We need the fixed iron core of a two-pole, 230 V, 50 Hz fan motor whose rotor turns round the outside. Measure from the core's rear face.

It is pressed onto an aluminium tube of 38.04 mm, which drops to 37.8 mm beyond 44 mm. A 3 mm pin stands out of the tube to 20.5 mm radius, 48 mm from the datum, and takes the 1.4 N m torque. The rotor's iron has a 92.8 mm bore, is 56 mm long and lies level with this core; the air gap should be 0.4 mm. Two phases share the core, twelve slots each, with up to 90 wires of 0.6 mm in a slot plus paper insulation. The coils are drawn in from the air gap side. Flux is 2.1 mWb a pole. Quantity: 20,000 a year.

Alternating flux calls for thin sheet, so the core is stamped from 0.5 mm M400-50A and interlocked. It is 92 mm across, which gives the 0.4 mm gap, and 56 mm long to match the rotor.

The 24 slots have round bottoms of 2.8 mm radius and widen outward, so the teeth between them keep an even 3.7 mm. A slot has about 70 mm²; 90 wires hold 25 mm² of copper, 36%, which leaves room for enamel, paper and drawing in. The mouth is 2.4 mm wide, enough for 0.6 mm wire.

Behind the slots the yoke is 13.7 mm deep. Half the flux, 1.05 mWb, over 13.7 × 56 mm gives about 1.4 T. The 3.2 mm keyway for the pin reaches 21 mm radius and raises that to 1.6 T locally, which the steel still carries. The 38 mm bore gives a 0.04 mm press fit on the tube.

CAD program (build123d, mm):

```python
"""Stator core."""

from math import cos, radians, sin, tan
from build123d import *

STACK = 56
STATOR_D = 92
SLOTS, SLOT_AT, SLOT_R, SLOT_TOP, SLOT_MOUTH = 24, 35.5, 2.8, 44, 2.4
PIN_D = 3
PIN_L = 6
PIN_R = 14.5
TUBE_D = 38
HALF_SLOT = 180 / SLOTS
OUTWARD = (Align.MIN, Align.CENTER)


def polar(r, angle):
    return r * cos(radians(angle)), r * sin(radians(angle))


def slot_outline(inset, top):
    """A round-bottomed stator slot between parallel teeth."""
    r = SLOT_R - inset
    x, y = polar(r, 90 + HALF_SLOT)
    half = y + (top - SLOT_AT - x) * tan(radians(HALF_SLOT))
    with BuildSketch() as slot:
        with BuildLine():
            ThreePointArc((SLOT_AT + x, y), (SLOT_AT - r, 0), (SLOT_AT + x, -y))
            Polyline((SLOT_AT + x, -y), (top, -half), (top, half), (SLOT_AT + x, y))
        make_face()
    return slot.sketch


stock = 0

slot = slot_outline(0, SLOT_TOP)
with BuildPart() as core:
    with BuildSketch():
        Circle(STATOR_D / 2 + stock)
        Circle(TUBE_D / 2 - stock, mode=Mode.SUBTRACT)
        Rectangle(PIN_R + PIN_L + 0.5, PIN_D + 0.2, align=OUTWARD, mode=Mode.SUBTRACT)
        with PolarLocations(0, SLOTS, HALF_SLOT):
            add(slot, mode=Mode.SUBTRACT)
        with PolarLocations(SLOT_TOP, SLOTS, HALF_SLOT):
            Rectangle(STATOR_D / 2 - SLOT_TOP + 1, SLOT_MOUTH, align=OUTWARD, mode=Mode.SUBTRACT)
    extrude(amount=STACK)

result = core.part
```
